- Closes the rear of a servo motor over its encoder, to IP55.
- Datum: the housing's rear face, z rearward, y toward the cable.
- Housing outline: 79.25 mm across flats at the datum, corners cut back. M3 threads at (±35, ±19.5).
- Gasket: 1 mm rubber in that outline, with a 70 mm eye and 5.9 mm holes at the screws. It should be squeezed to 0.8 mm.
- Inside: a 67 mm board, and wires up to z 33.2.
- Cable: leaves toward +y at z 27 through a rubber bush with a 9.4 mm neck. A 28 × 17 mm guard sits over it, its base at y 40.2.
- A 5 mm hex key must pass along the motor at (±31.8, ±31.8).
- Space behind: 62 mm.
- About 90 °C inside. 20,000 a year.

The cover carries little load but sees heat, so I mould it in PBT-GF30. Walls are 2.8 mm, with 0.5° draft.

It follows the housing's cut-back outline at 82 mm across flats, which leaves the hex key its way. A bead at the rim laps 0.7 mm over the housing and shields the gasket's edge. The inner roof lies at z 34.2, 1 mm above the wires. A raised band crosses the rear and brings the depth to 39.5 mm.

Plastic screwed down on rubber alone would squeeze it unevenly. Four bosses therefore end in 5.6 mm stops, which pass through the gasket's holes and meet the housing when the rubber is 0.8 mm thick. The M3 screws run the full depth, through holes that taper for the mould's pins.

The cable's side has a shallow flat seat for the guard and a 9.4 mm hole for the bush. A slide in the mould forms both.

The part in build123d (millimetres):

```python
"""Encoder cover.

z runs rearward from the motor's mounting face, so the housing's rear face, the brief's datum, is at z = 138.
"""

from math import radians, tan
from build123d import *

HALF, EAR, SIDE, KNEE = 40, 26.7, 22, 28.5  # the motor body's outline, which clears the 10 mm head of an ISO 4762 M6; the cover is larger and clears only the key
EDGE_R = 0.6
KNEE_R = 3
HOUSING_END = 138
COVER_END = 175
BAND_END = 177.5
ROOT_R = 0.5
CORNERS = ((1, 1), (-1, 1), (-1, -1), (1, -1))
M3_CLEAR = 3.4
MOULD_DRAFT = 0.5
COVER_GROW, BEAD_GROW, BEAD_Z, BEAD_END, COVER_WALL, BAND_W = 1, 1.5, 137.3, 139.7, 2.8, 27
COVER_X = 35
COVER_Y = 19.5
COVER_BOSS_D = 7.4
COVER_STOP_D = 5.6
COVER_SCREWS = [(sx * COVER_X, sy * COVER_Y) for sx, sy in CORNERS]
GASKET_T = 1
GASKET_SQUEEZE = 0.2
HOOD_W = 28
HOOD_L = 17
HOOD_Z = 165
HOOD_Y = 40.2
BUSH_NECK_D = 9.4
UP = (Align.CENTER, Align.CENTER, Align.MIN)


def slope(length, angle):
    return length * tan(radians(angle))


def level(z):
    return Plane.XY.offset(z)


def outward(y):
    """The plane at height y that faces the outlets; its second axis points to the front."""
    return Plane(origin=(0, y, 0), x_dir=(1, 0, 0), z_dir=(0, 1, 0))


def body_section(z, grow=0.0):
    """The body's outline at z: a square whose corners are cut back to clear the mounting screws."""
    quarter = [(HALF, SIDE), (EAR, KNEE), (EAR, HALF)]
    upper = quarter + [(-x, y) for x, y in quarter[::-1]]
    with BuildSketch(level(z)) as outline:
        Polygon(*upper, *[(-x, -y) for x, y in upper], align=None)
        if grow:
            offset(amount=grow, kind=Kind.INTERSECTION)
        corners = outline.vertices().sort_by_distance((0, 0, 0))
        fillet(corners[4:], max(EDGE_R + grow, EDGE_R))
        fillet(outline.vertices().sort_by_distance((0, 0, 0))[:4], KNEE_R - grow)
    return outline.sketch


def band_outline(inset, z):
    """The raised band across the cover's rear face, seen from the side."""
    w, rise = BAND_W / 2 - inset, BAND_END - COVER_END
    return [(-w - 1.5, z), (w + 1.5, z), (w, z + rise), (-w, z + rise)]


seat, roof = HOUSING_END + GASKET_T - GASKET_SQUEEZE, COVER_END - COVER_WALL
lean = slope(COVER_END - BEAD_END, MOULD_DRAFT)
with BuildPart() as room:
    loft([body_section(seat, COVER_GROW - COVER_WALL), body_section(roof, COVER_GROW - COVER_WALL - lean)], ruled=True)
    fillet(room.edges().group_by(Axis.Z)[-1], ROOT_R)
    with BuildSketch(Plane.YZ):
        Polygon(*band_outline(COVER_WALL / 2, roof), align=None)
    extrude(amount=HALF - 3, both=True)
    with Locations(*[(x, y, seat) for x, y in COVER_SCREWS]):  # screw bosses, run into the corners
        Cone(COVER_BOSS_D / 2, COVER_BOSS_D / 2 + lean, roof - seat, align=UP, mode=Mode.SUBTRACT)
with BuildPart() as band:
    with BuildSketch(Plane.YZ):
        Polygon(*band_outline(0, COVER_END), align=None)
    extrude(amount=HALF + COVER_GROW - lean - 0.7, both=True)
    fillet(band.edges().group_by(Axis.Z)[-1], 0.8)
with BuildPart() as bead:
    extrude(body_section(BEAD_Z, BEAD_GROW), BEAD_END - BEAD_Z)
    fillet(bead.edges().group_by(Axis.Z)[-1], 0.4)
with BuildPart() as cover:
    extrude(body_section(BEAD_END, COVER_GROW), COVER_END - BEAD_END, taper=MOULD_DRAFT)
    fillet(cover.edges().group_by(Axis.Z)[-1], EDGE_R)
    add(bead.part)
    add(band.part)
    extrude(body_section(BEAD_Z, -0.2), seat - BEAD_Z, mode=Mode.SUBTRACT)  # the bead laps over the housing
    add(room.part.solids().sort_by(SortBy.VOLUME)[-1], mode=Mode.SUBTRACT)
    with Locations(*[(x, y, HOUSING_END) for x, y in COVER_SCREWS]):  # stops, which set the gasket's squeeze
        Cylinder(COVER_STOP_D / 2, seat - HOUSING_END, align=UP)
        Cone(M3_CLEAR / 2 + lean, M3_CLEAR / 2 - 0.05, COVER_END - HOUSING_END, align=UP, mode=Mode.SUBTRACT)
    with BuildSketch(outward(HOOD_Y)):  # seat of the hood
        with Locations((0, -HOOD_Z)):
            RectangleRounded(HOOD_W + 0.1, HOOD_L + 0.1, 1)
    extrude(amount=2, mode=Mode.SUBTRACT)
    with BuildSketch(outward(HOOD_Y)):
        with Locations((0, -HOOD_Z)):
            Circle(BUSH_NECK_D / 2)
    extrude(amount=-2 * COVER_WALL, mode=Mode.SUBTRACT)

result = cover.part
```
